At the end of each rail, a rubber-like buffer stops a test trolley, and this part holds the buffer. The datum is the end of the rail's top surface, which is 20 mm wide and has two M8 threads on its centre line, 12 and 34 mm in from the end and 10 mm deep. The buffer has an M8 stud 10 mm long; its axis lies along the rail, 40 mm above the surface. It pushes outward with up to 2 kN, and the wheel may meet it 17 mm off its axis. The part has to come off with hand tools when the track is docked to another, and must not reach past the rail's end. Four are needed a year, for a clean hall.

Two kilonewtons at 40 mm height try to tip the part over its outer foot with 80 N·m. A block 60 mm long, flush with the rail's end, puts the inner screw 34 mm from that edge, where it takes about 2.1 kN, or 57 MPa in an M8. An off-centre hit twists the block with 34 N·m, which the two screws, 22 mm apart, resist with about 1.5 kN each.

It is sawn from mild steel flat bar, 60 × 20 × 60 mm, as wide as the rail. The screws pass down through 9 mm holes, and 14 mm counterbores, 9 mm deep, sink their heads. From above, a hex key reaches both.

The buffer's thread is 12 mm deep. Its drilled hole ends almost 6 mm short of the inner screw's. The block stays bare, which is enough in a clean hall.

The part in CadQuery (millimetres):

```python
"""Stop block. The origin is the middle of its foot, on the rail's top surface, 30 mm in from the rail's end; z points up."""

import cadquery as cq

PITCH = {3: 0.5, 4: 0.7, 5: 0.8, 6: 1, 8: 1.25, 10: 1, 12: 1.75, 16: 2}
CLEARANCE = {3: 3.4, 4: 4.5, 5: 5.5, 6: 6.6, 8: 9, 12: 12.5}

TREAD_D = 80
STRIP_W = 20
STOP, STOP_SCREWS, STOP_SEAT = (60, STRIP_W, 60), [(x, 0) for x in (-4, 18)], 51  # x points off the rail's end
BUFFER_STUD = 10
BUFFER_SEAT = (-STOP[0] / 2, 0, TREAD_D / 2)

block = (
    cq.Workplane("XY")
    .box(*STOP, centered=(True, True, False))
    .faces(">Z")
    .workplane(origin=(0, 0, STOP[2]))
    .pushPoints(STOP_SCREWS)
    .cboreHole(CLEARANCE[8], 14, STOP[2] - STOP_SEAT)
)

# a blind thread is drilled three pitches deeper
depth = BUFFER_STUD + 2
block = (
    block.faces("<X")
    .workplane(origin=BUFFER_SEAT)
    .hole(8, depth)
    .faces("<X")
    .workplane(origin=BUFFER_SEAT)
    .hole(8 - PITCH[8], depth + 3 * PITCH[8])
)

result = block
```
